Needed: the lid of a slide-in power supply, closing its top and both sides. 20,000 a year.

Datum: x from the centreline, y back from the faceplate's front, z from the underside, in mm.

- The base's side walls have outer faces at x ±48.9 and end at z 78; wiring inside reaches z 79.
- Rails reach up to z 14 on the right and z 12 on the left.
- The bay leaves 103 of width and 83 of height.
- Faceplate back at y 1.5, with one M3 screw at (22.5, 73.5). When the module is drawn out this point is pulled forward with 68 N.
- Against the faceplate's back, on either side of that screw, stand the fan, out to x 17.5 and up to z 75.5, and the inlet's upper ear, from x 29 and up to z 73.5. The lid comes down between them.
- The end panel's outer face is at y 199. Two tabs on each side, 5.6 wide, at z 26 and 51, reach out to x ±50.
- M3 threads wait behind the right side at y 76, 120, 164, z 36 and 74, and behind the left at y 52, 112, 160, z 37.3 and 72.1.
- It must be earthed through its fixings.

A plain channel does the job: 1.0 mm galvanised steel from a progressive die, 100 wide and 80.5 high. Its skirts clear the walls by 0.1 a side and stop at z 14.4, above the rails.

The side screws are flat-headed to save width. In 1 mm sheet a countersink 5.9 across with a 4.5 hole is 0.7 deep and leaves a 0.3 land. The heads stand 0.15 proud, so the module is 100.3 wide in a 103 bay. Serrated heads bite through the zinc for earth.

Notches 6 wide and 2 deep in the back edges take the end panel's tabs.

The front tab is 10.5 wide and 12 high, with a relief on each side and a tapped collar. It is the weak spot: 68 N at 6.5 mm gives 442 / 1.75 = 253 MPa if it tilts freely, and about half if the faceplate keeps it upright. A pull test must decide.

The part in CadQuery (millimetres):

```python
"""Cover."""

import cadquery as cq

PLATE_T = 1.5
RAIL_TOP = 14
TOP_SCREW = (22.5, 73.5)
SHEET_SINK = (5.9, 4.5)
T, BEND, CORNER = 1, 1, 1
FOLD = BEND + T
HALF, TOP, BACK = 50, 80.5, 199  # over the cover
SKIRT_LOW = RAIL_TOP + 0.4  # the cover clears the rails
RIGHT_SCREWS = [(y, z) for y in (76, 120, 164) for z in (36, 74)]
NOTCH_Z, NOTCH_W, NOTCH_DEPTH = (26, 51), 6, 2  # in the cover's back edges, for the end panel's tabs
COLLAR_D, COLLAR_H, COLLAR_MOUTH = 4, 1.1, 4.2  # extruded and tapped M3; under a flat head the mouth is countersunk clear of its cone
RELIEF = 2
TOP_TAB = (10.5, 12)
TOP_TAB_X = 23.25
M3 = 3
BOARD_T = 1.6
BOARD_Z = 6
BOARD_TOP = BOARD_Z + BOARD_T
FINS = [15] * 2 + [20] * 2 + [40] * 4
FIN_T = 1.6
FIN_PITCH = 5.8
FIN_Z = 26
RIB_Z = [FIN_Z + FIN_T / 2 + (gap + 0.5) * FIN_PITCH for gap in (0, len(FINS) - 2)]
SINKS = {"Primary sink": (42, 122, (66, 107.5), (52, 112), ("D1", "Q1", "D2", "Q2", "Q3")),  # from y, to y, foot screws, wall screws, devices
         "Secondary sink": (128, 173, (141, 167), (160,), ("D8", "D9"))}
LEFT_SCREWS = [(y, BOARD_TOP + z) for sink in SINKS.values() for y in sink[3] for z in RIB_Z]


def block(at, width, length, height):
    """A box centred on at in x, and rising from it in y and z."""
    return cq.Workplane("XY", origin=at).box(width, length, height, centered=(True, False, False))


# roof and skirts
length, height = BACK - PLATE_T, TOP - SKIRT_LOW
low = (0, PLATE_T, SKIRT_LOW)
inside = block(low, 2 * (HALF - T), length, height - T).edges("|Y and >Z").fillet(BEND)
cover = (
    block(low, 2 * HALF, length, height)
    .edges("|Y and >Z").fillet(FOLD)
    .cut(inside)
    .edges("|X and <Z").fillet(CORNER)
)

# front tab, with a relief on each side
tab_width, tab_height = TOP_TAB
tab_low = TOP - tab_height
tab_inside = (
    block((TOP_TAB_X, PLATE_T + T, tab_low), tab_width, FOLD, tab_height - T)
    .edges("|X and >Z and <Y").fillet(BEND)
)
tab = (
    block((TOP_TAB_X, PLATE_T, tab_low), tab_width, FOLD + T, tab_height)
    .edges("|X and >Z and <Y").fillet(FOLD)
    .cut(tab_inside)
    .edges("|Y and <Z").fillet(CORNER)
) if False else None
tab = (
    block((TOP_TAB_X, PLATE_T, tab_low), tab_width, FOLD + T, tab_height)
    .edges(cq.selectors.NearestToPointSelector((TOP_TAB_X, PLATE_T, TOP))).fillet(FOLD)
    .cut(
        block((TOP_TAB_X, PLATE_T + T, tab_low), tab_width, FOLD, tab_height - T)
        .edges(cq.selectors.NearestToPointSelector((TOP_TAB_X, PLATE_T + T, TOP - T))).fillet(BEND)
    )
    .edges("|Y and <Z").fillet(CORNER)
) if tab is None else tab
cover = cover.cut(block((TOP_TAB_X, PLATE_T, TOP - T), tab_width + 2 * RELIEF, FOLD + T, T)).union(tab)

# tapped collar
front = cq.Workplane("XZ", origin=(0, PLATE_T, 0))
cover = (
    cover.union(front.pushPoints([TOP_SCREW]).circle(COLLAR_D / 2).extrude(-(T + COLLAR_H)))
    .copyWorkplane(front)
    .pushPoints([TOP_SCREW])
    .cskHole(M3, COLLAR_MOUTH, 90, T + COLLAR_H)
)

for z in NOTCH_Z:
    cover = cover.cut(cq.Workplane("XY", origin=(0, BACK, z)).box(2 * HALF, 2 * NOTCH_DEPTH, NOTCH_W))

# countersunk side screws
rim, hole = SHEET_SINK
cover = (
    cover.copyWorkplane(cq.Workplane("YZ", origin=(HALF, 0, 0)))
    .pushPoints(RIGHT_SCREWS)
    .cskHole(hole, rim, 90, T)
    .copyWorkplane(cq.Workplane("ZY", origin=(-HALF, 0, 0)))
    .pushPoints([(z, y) for y, z in LEFT_SCREWS])
    .cskHole(hole, rim, 90, T)
)

result = cover
```
